Eight posts carry the plastic covers of a warehouse robot, four to a cover. Each stands on the 8 mm steel base plate, which has a hole there, countersunk from below for an M6 × 20 screw. Measured from the plate's top, the underside of the cover's screw seat lies 171.2 mm up. The cover is 2.8 mm thick there, and takes an M5 × 12 screw from above with a 1 mm washer.

When people push the robot by the cover, each post gets about 65 N sideways at its top. Cable bundles are tied to two of the posts.

A fitter must be able to hold the post while driving either screw, with the covers' other parts already around it. Indoors, dry. 4,000 a year, so seconds of machining count.

At 4,000 a year the cheapest post is a length of bar with a thread in each end. Hexagon bar needs no milling for a spanner, so the post is sawn from 14 mm hexagon in 6061-T6.

The length is the full 171.2 mm, since the cover rests directly on the post's end.

The side push is greatest at the foot: 65 N × 171 mm = 11 Nm. A 14 mm hexagon with an M6 thread in it has a section modulus of about 278 mm³, so the stress is 40 MPa.

Both ends are tapped 15 mm deep, M6 below and M5 above. The lower screw enters 12 mm after the 8 mm plate, which is twice its diameter, as soft aluminium threads like. The upper one enters about 8 mm. Neither reaches the end of its thread.

The ends differ only in thread, so a post put in upside down won't take its M6 screw and the mistake shows at once.

CAD program (build123d, mm):

```python
"""Cover post."""

from build123d import *

BASE_Z, BASE_T = 30, 8  # ground clearance, base plate
FLOOR = BASE_Z + BASE_T  # the base plate's top
SHELL_TOP = 216
SHELL_WALL = 2.8
DIMPLE_DEEP = 4
POST_AF, POST_TAP_DEEP = 14, 15


def rounds(d, z0, z1, at=((0, 0),), on=Plane.XY, mode=Mode.ADD):
    """Adds round bosses from z0 to z1 over a plane to the part that is being built."""
    add([Solid.make_cylinder(d / 2, z1 - z0).moved(on.location * Pos(x, y, z0)) for x, y in at], mode=mode)


def bores(d, z0, z1, at=((0, 0),), on=Plane.XY):
    rounds(d, z0, z1, at, on, Mode.SUBTRACT)


COVER_POST_H = SHELL_TOP - DIMPLE_DEEP - SHELL_WALL - FLOOR
height = COVER_POST_H

with BuildPart() as post:
    with BuildSketch():
        RegularPolygon(POST_AF / 2, 6, major_radius=False)
    extrude(amount=height)
    bores(6, 0, POST_TAP_DEEP)
    bores(5, height - POST_TAP_DEEP, height)

result = post.part
```
